- Centre housing of a 3-inch slide gate valve: it guides and seats a paddle, and encloses it when raised.
- Datum: pipe axis and the paddle's middle plane.
- Paddle: 83 mm wide, 4.5 mm thick, bottom radius 46 mm about the axis, top at 55.5 mm when shut. It rises 86 mm on a 6 mm rod.
- Two flanges, 111 mm square, bear 10 mm either side of the plane, on M6 bolts in a 95 mm square.
- Each flange carries a rubber seal. Its foot is 92.4 mm across and lands 5.6 mm from the plane; its lip is 80.4 mm across.
- A PVC cap closes the top at 149 mm, permanently and watertight. Skirt inside: 92.2 × 16.2 mm, 6.5 mm deep. Tongues: 84 × 7.6 mm, 11 mm deep, with a groove 5.3 mm wide and 3.5 mm deep along their tips for the raised paddle's top edge.
- Water inside at 2.07 bar, 4.14 bar in test. Paddle thrust: 1,070 N, either way.
- 50,000 a year.

The cap is PVC and its joint is permanent, so I make the body in PVC and cement them. It is injection moulded, parted on the paddle's plane, with a long side core for the slot.

The core needs draft, so the slot widens upward by 0.5° a side. At the axis it is 83.8 mm wide, which leaves the paddle 0.4 mm each side. Its floor lies 1.5 mm below the nose.

An 81 mm port clears the seal's lip by 0.3 mm and leaves a ledge that takes the paddle's thrust. The 93 mm recess behind it holds the seal's foot.

The sleeve's faces are 5.4 mm thick over the rod's groove: 0.207 × 85² / (4 × 5.4²) gives 12.8 MPa at mid-face, under PVC's 13.8 MPa design stress. Round channels along the slot's edges ease the corners, where the walls bend most. Above, a 92 × 16 mm spigot enters the cap's skirt with 0.1 mm for cement. Pockets lighten the frame.

The sleeve's face is about as high as wide, and held all round it bends hardest at the sides. A plain sleeve's side walls would be 3.75 mm thick there: 0.308 × 0.207 × 85² / 3.75² gives 33 MPa, over twice the design stress. So a cheek down each side adds 3 mm to the outside of the side wall and of the outer 14 mm of both faces, from the frame to just under the spigot. The side walls are 6.75 mm thick, and the faces over the channels 6.4 mm instead of 3.4 mm: 0.308 × 0.207 × 85² / 6.4² gives about 11 MPa. The corners give a little, which lowers this but loads mid-face more; the sum for mid-face allows for that, with a factor of 1/4 where a face held all round has about 0.14. The cheeks are bevelled, which keeps their corners from growing too thick and clears the flanges by 0.8 mm. The name panel lies between them.

The part in FreeCAD (millimetres):

```python
"""Body."""

import FreeCAD as App
import Part
from FreeCAD import Vector
from math import radians, sin, sqrt, tan

DRAFT = 1
CORE_DRAFT = 0.5
STROKE = 86
FRAME = 111
FRAME_R = 8
FRAME_T = 20
BOLT_SQUARE = 95
BOLT_HOLE = 6.6
EDGE_R = 0.8
SLEEVE_W, SLEEVE_T, SLEEVE_TOP = 93, 18, 149
CHEEK_T, CHEEK_W, CHEEK_Z, CHEEK_H, CHEEK_BEVEL = 3, 18, 54.5, 87, 4  # thicken the sleeve's sides; the bevel clears the flanges
PANEL_W, PANEL_H, PANEL_Z, PANEL_LINE, PANEL_RELIEF = 58, 19, 125, 1, 0.3
SPIGOT_W, SPIGOT_T = 92, 16  # the sleeve's top, cemented between the cap's skirt and tongues
RECESS_D, RECESS_FLOOR = 93, 5.6
SEAT_D, SEAT_BACK, SEAT_ROOT_D = 81, 3.2, 88  # the ledge round the port that takes the paddle's thrust
RIM, RIB, WEB, BOLT_BOSS_D, BRIDGE_W = 2.5, 3, 3, 14, 29  # cored pockets of the frame
SLOT_W, SLOT_R, SLOT_FLAT, SLOT_CROWN = 83.8, 0.7, 44, 0.3  # at the pipe's axis
CHANNEL_W, CHANNEL_T, CHANNEL_R = 6.4, 10.4, 3  # they round off the slot's corners in the sleeve, where pressure bends the walls most
NOSE_ROOM = 1.5  # under the shut paddle
PLAY = 0.25  # between moulded pieces that slide
GLUE_GAP = 0.1
SKIRT_H = 6.5
TONGUE_W, TONGUE_T, TONGUE_H = 84, 7.6, 7.5  # two solid tongues tie the sleeve's faces together and stop the paddle
GROOVE_H = 3.5
SPIGOT_Z = SLEEVE_TOP - SKIRT_H - PLAY
PADDLE_T = 4.5
NOSE_R = 46
PADDLE_TOP = SLEEVE_TOP - TONGUE_H - STROKE
ROD_D = 6
SPADE_RUN = 7.2


def lean(depth, angle=DRAFT):
    return depth * tan(radians(angle))


def outline(points, radii):
    """The closed wire through points, with each corner rounded to its radius."""
    corners = []
    for i, (point, radius) in enumerate(zip(points, radii)):
        back = (points[i - 1] - point).normalize()
        ahead = (points[(i + 1) % len(points)] - point).normalize()
        half = back.getAngle(ahead) / 2
        reach = radius / tan(half)
        middle = point + (back + ahead).normalize() * (radius / sin(half) - radius)
        corners.append((point + back * reach, middle, point + ahead * reach))
    edges = []
    for i, (start, middle, end) in enumerate(corners):
        edges.append(Part.makeLine(corners[i - 1][2], start))
        if radii[i] > 0:
            edges.append(Part.Arc(start, middle, end).toShape())
    return Part.Wire(edges)


def rounded(width, height, radius, z=0):
    x, y = width / 2, height / 2
    points = [Vector(x, -y, z), Vector(x, y, z), Vector(-x, y, z), Vector(-x, -y, z)]
    return outline(points, [radius] * 4)


def block(width, height, radius, depth, angle):
    """A rounded rectangle drawn out from the XY plane to z = depth, closing in by angle."""
    inset = lean(abs(depth), angle)
    end = rounded(width - 2 * inset, height - 2 * inset, max(radius - inset, 0), depth)
    return Part.makeLoft([rounded(width, height, radius), end], True)


def drafted(wire, run, angle):
    """The solid from a flat wire along the vector run, closing in by angle with sharp corners kept sharp."""
    end = wire.makeOffset2D(-lean(run.Length, angle), 2).Wires[0].translated(run)
    return Part.makeLoft([wire, end], True)


def top_face(shape):
    return max(shape.Faces, key=lambda f: f.CenterOfMass.z)


def bottom_face(shape):
    return min(shape.Faces, key=lambda f: f.CenterOfMass.z)


def to_front(shape, origin):
    """Turn a shape drawn on the XY plane so that its top faces -Y, and move it to origin."""
    return shape.rotated(Vector(0, 0, 0), Vector(1, 0, 0), 90).translated(origin)


def slot_section(z, crown):
    """The slot at height z, with the middle of each face standing out by crown."""
    grow = lean(z, CORE_DRAFT)
    x, y = SLOT_W / 2 + grow, PADDLE_T / 2 + PLAY + grow
    half = [(x, -y), (x, y), (SLOT_FLAT / 2, y + crown), (-SLOT_FLAT / 2, y + crown)]
    points = half + [(-u, -v) for u, v in half]
    radii = [SLOT_R + grow if abs(u) > SLOT_W / 2 - 1 else 0 for u, v in points]
    return outline([Vector(u, v, z) for u, v in points], radii)


def channel_section(z):
    x = (SLOT_W - CHANNEL_W) / 2 + lean(FRAME / 2, CORE_DRAFT)
    y = (CHANNEL_T - CHANNEL_W) / 2
    r = CHANNEL_W / 2 + lean(z - FRAME / 2, CORE_DRAFT)
    a, b = Vector(x + r, -y, z), Vector(x + r, y, z)
    c, d = Vector(x - r, y, z), Vector(x - r, -y, z)
    return Part.Wire([
        Part.makeLine(a, b),
        Part.Arc(b, Vector(x, y + r, z), c).toShape(),
        Part.makeLine(c, d),
        Part.Arc(d, Vector(x, -y - r, z), a).toShape(),
    ])


def make_channels():
    """The round channel along each edge of the slot, from the frame's top to the sleeve's mouth."""
    channel = Part.makeLoft([channel_section(FRAME / 2), channel_section(SLEEVE_TOP)], True)
    channel = channel.makeFillet(CHANNEL_R, bottom_face(channel).Edges)
    return [channel, channel.mirror(Vector(0, 0, 0), Vector(1, 0, 0))]


def make_slot():
    """The room for paddle, rod and the cap's tongues, drafted toward the top. Its faces are crowned below the axis and hollow above,
    so that the paddle has the same play all round the port and the sleeve's walls stay thick."""
    floor_r, rod_floor = NOSE_R + NOSE_ROOM, PADDLE_TOP + SPADE_RUN / 2
    lower = drafted(slot_section(0, SLOT_CROWN), Vector(0, 0, -floor_r - 1), CORE_DRAFT)
    upper = drafted(slot_section(SLEEVE_TOP, -SLOT_CROWN), Vector(0, 0, -SLEEVE_TOP), CORE_DRAFT)
    nose = Part.makeCylinder(floor_r, SLEEVE_T, Vector(0, -SLEEVE_T / 2, 0), Vector(0, 1, 0))
    rod_r, rod_h = ROD_D / 2 + PLAY, SLEEVE_TOP - rod_floor
    rod = Part.makeCone(rod_r, rod_r + lean(rod_h, CORE_DRAFT), rod_h, Vector(0, 0, rod_floor))
    tongues = block(
        TONGUE_W + 2 * GLUE_GAP, TONGUE_T + 2 * GLUE_GAP, 0.5 + GLUE_GAP, -(TONGUE_H + GROOVE_H + PLAY), CORE_DRAFT
    ).translated(Vector(0, 0, SLEEVE_TOP))
    slot = lower.common(nose).fuse(upper).fuse(rod)
    return slot.fuse(make_channels()).fuse(tongues)


def make_pockets(faces, depth):
    """Pockets sunk into the frame's front face, with rounded corners and a rounded floor."""
    pockets = []
    for face in faces:
        prism = face.extrude(Vector(0, 0, -depth))
        prism = prism.makeFillet(1, [e for e in prism.Edges if e.BoundBox.ZLength > depth / 2])
        pocket = drafted(top_face(prism).OuterWire, Vector(0, 0, -depth), DRAFT)
        pocket = pocket.makeFillet(0.7, bottom_face(pocket).Edges)
        pockets.append(to_front(pocket, Vector(0, -FRAME_T / 2, 0)))
    return pockets


# front half: sleeve and frame, drafted from the middle plane
sleeve = block(SLEEVE_W, SLEEVE_TOP, 2, SLEEVE_T / 2, DRAFT)
sleeve = sleeve.makeFillet(1, top_face(sleeve).Edges)
sleeve = to_front(sleeve, Vector(0, 0, SLEEVE_TOP / 2))
sleeve = sleeve.cut(Part.makeBox(FRAME, 2 * FRAME_T, FRAME, Vector(-FRAME / 2, -FRAME_T, SPIGOT_Z)))

frame = block(FRAME, FRAME, FRAME_R, FRAME_T / 2, DRAFT)
frame = frame.makeChamfer(0.2, top_face(frame).Edges)
frame = to_front(frame, Vector(0, 0, 0))

shoulder = App.BoundBox(
    -SLEEVE_W / 2, -SLEEVE_T / 2 - 0.1, FRAME / 2 - 0.25, SLEEVE_W / 2, -0.1, FRAME / 2 + 0.1
)
body = sleeve.fuse(frame).removeSplitter()
body = body.makeFillet(EDGE_R, [e for e in body.Edges if shoulder.isInside(e.CenterOfMass)])

# cheeks down the sleeve's sides, rooted in the frame
cheek = block(CHEEK_W, CHEEK_H, 0, SLEEVE_T / 2 + CHEEK_T, DRAFT)
cheek = cheek.makeChamfer(CHEEK_BEVEL, top_face(cheek).Edges)
cheek_x = SLEEVE_W / 2 + CHEEK_T - CHEEK_W / 2
cheeks = [to_front(cheek, Vector(x, 0, CHEEK_Z + CHEEK_H / 2)) for x in (-cheek_x, cheek_x)]
body = body.fuse(cheeks)

# port, seat and seal recess
profile = [
    Vector(0, 0, 0),
    Vector(SEAT_D / 2, 0, 0),
    Vector(SEAT_D / 2, -SEAT_BACK, 0),
    Vector(SEAT_ROOT_D / 2, -RECESS_FLOOR, 0),
    Vector(RECESS_D / 2, -RECESS_FLOOR, 0),
    Vector(RECESS_D / 2 + lean(FRAME_T / 2 - RECESS_FLOOR), -FRAME_T / 2, 0),
    Vector(0, -FRAME_T / 2, 0),
    Vector(0, 0, 0),
]
port = Part.Face(Part.makePolygon(profile)).revolve(Vector(0, 0, 0), Vector(0, 1, 0), 360)
body = body.cut(port)

# pockets: deep round the slot, shallow over it
boss_r = BOLT_BOSS_D / 2
side = FRAME - 2 * RIM
ring = Part.Face(Part.Wire(Part.makeCircle(NOSE_R + NOSE_ROOM + RIM, Vector(0, 0, 0))))
boss = Part.Face(Part.Wire(Part.makeCircle(boss_r, Vector(BOLT_SQUARE / sqrt(2), 0, 0))))
islands = [ring.rotated(Vector(0, 0, 0), Vector(0, 0, 1), 90)]
islands += [boss.rotated(Vector(0, 0, 0), Vector(0, 0, 1), angle) for angle in (45, 135, 225, 315)]
field = Part.makePlane(side, side, Vector(-side / 2, -side / 2, 0)).cut(islands)

deep = field.cut(Part.makePlane(SLEEVE_W, FRAME, Vector(-SLEEVE_W / 2, 0, 0)))
# without the slivers left in the corners outside the bosses
deep = max(deep.Faces, key=lambda f: f.Area)

inner_w = SLEEVE_W - 2 * RIB
shallow = field.common(Part.makePlane(inner_w, FRAME, Vector(-inner_w / 2, 0, 0)))
shallow = shallow.cut(Part.makePlane(BRIDGE_W, FRAME, Vector(-BRIDGE_W / 2, -FRAME / 2, 0)))

body = body.cut(make_pockets([deep], (FRAME_T - WEB) / 2)).cut(make_pockets(shallow.Faces, RIB))

bolt_holes = [
    Part.makeCone(
        BOLT_HOLE / 2, BOLT_HOLE / 2 + lean(FRAME_T / 2, CORE_DRAFT), FRAME_T / 2, Vector(x, 0, z), Vector(0, -1, 0)
    )
    for x in (-BOLT_SQUARE / 2, BOLT_SQUARE / 2)
    for z in (-BOLT_SQUARE / 2, BOLT_SQUARE / 2)
]
body = body.cut(bolt_holes)
body = body.fuse(body.mirror(Vector(0, 0, 0), Vector(0, 1, 0)))

# raised border of the name panel
border_y = -SLEEVE_T / 2 - PANEL_RELIEF
inner_panel_w, inner_panel_h = PANEL_W - 2 * PANEL_LINE, PANEL_H - 2 * PANEL_LINE
border = Part.makeBox(
    PANEL_W, PANEL_RELIEF, PANEL_H, Vector(-PANEL_W / 2, border_y, PANEL_Z - PANEL_H / 2)
).cut(Part.makeBox(
    inner_panel_w, PANEL_RELIEF, inner_panel_h, Vector(-inner_panel_w / 2, border_y, PANEL_Z - inner_panel_h / 2)
))

# spigot for the cap
spigot = block(SPIGOT_W, SPIGOT_T, 1, -(SLEEVE_TOP - SPIGOT_Z), -DRAFT)
spigot = spigot.makeChamfer(0.4, top_face(spigot).Edges).translated(Vector(0, 0, SLEEVE_TOP))

result = body.fuse(border).fuse(spigot).cut(make_slot()).removeSplitter()
Part.show(result)
```
